Six M8 cap screws hold an aluminium elbow casting (A356) on a reducer. Each is tightened to 45 N m and pulls about 28 kN, because the joint must carry 600 N m by friction. Directly under the heads the casting would be crushed. I want a piece that spreads this load.

It lies on the floor of a 70 mm bore; take the bore's centre as datum. The floor has a 34 mm hole in its middle, in which a 30 mm pinion hub turns. The screws stand on a 52 mm circle, in two groups of three, at 58, 90 and 122° and at 238, 270 and 302°. Their heads are 13 mm across. The space is full of gear grease. There is one in each robot, so 400 a year.

A head of 13 mm over a 9 mm hole bears on 69 mm², so 28 kN makes about 400 MPa. That is far too much for A356, but mild structural steel takes it under a head.

I make one ring for all six screws rather than six washers, which would have no room to grow: neighbouring heads are only 1.3 mm apart. At 69 mm outside and 34 mm inside it covers nearly the whole floor. Even if each screw in a group loads only its own 32° of ring, that is some 190 mm², or 150 MPa on the aluminium.

It is laser cut from 5 mm S355 with six 9 mm holes, and tumbled so that no burr lifts it off its seat. The inside matches the casting's hole and leaves 2 mm round the pinion hub. It stays bare, since it lies in grease.

The model, in FreeCAD:

```python
"""Clamp ring. Spreads the load of the screws that hold the elbow on reducer 3."""

import math
import FreeCAD as App
import Part
from FreeCAD import Vector


def polar(r, angle):
    return r * math.cos(math.radians(angle)), r * math.sin(math.radians(angle))


def ring(d, angles):
    """Spots on a bolt circle, at the listed angles."""
    return [polar(d / 2, a) for a in angles]


CARRIER_ANGLES = [58, 90, 122, 238, 270, 302]  # screws between the two planets
MOTOR_3_SEAT_D = 70
PINION_3_HOLE_D = 34
CLAMP_RING_D, CLAMP_RING_T = MOTOR_3_SEAT_D - 1, 5
CARRIER_3_BOLTS = ring(52, CARRIER_ANGLES)  # M8, 45 N m, on a dry joint face
CARRIER_3_CLEARANCE_D = 9

washer = Part.makeCylinder(CLAMP_RING_D / 2, CLAMP_RING_T)
bore = Part.makeCylinder(PINION_3_HOLE_D / 2, CLAMP_RING_T)
holes = [Part.makeCylinder(CARRIER_3_CLEARANCE_D / 2, CLAMP_RING_T, Vector(x, y, 0)) for x, y in CARRIER_3_BOLTS]

result = washer.cut([bore] + holes)
Part.show(result)
```
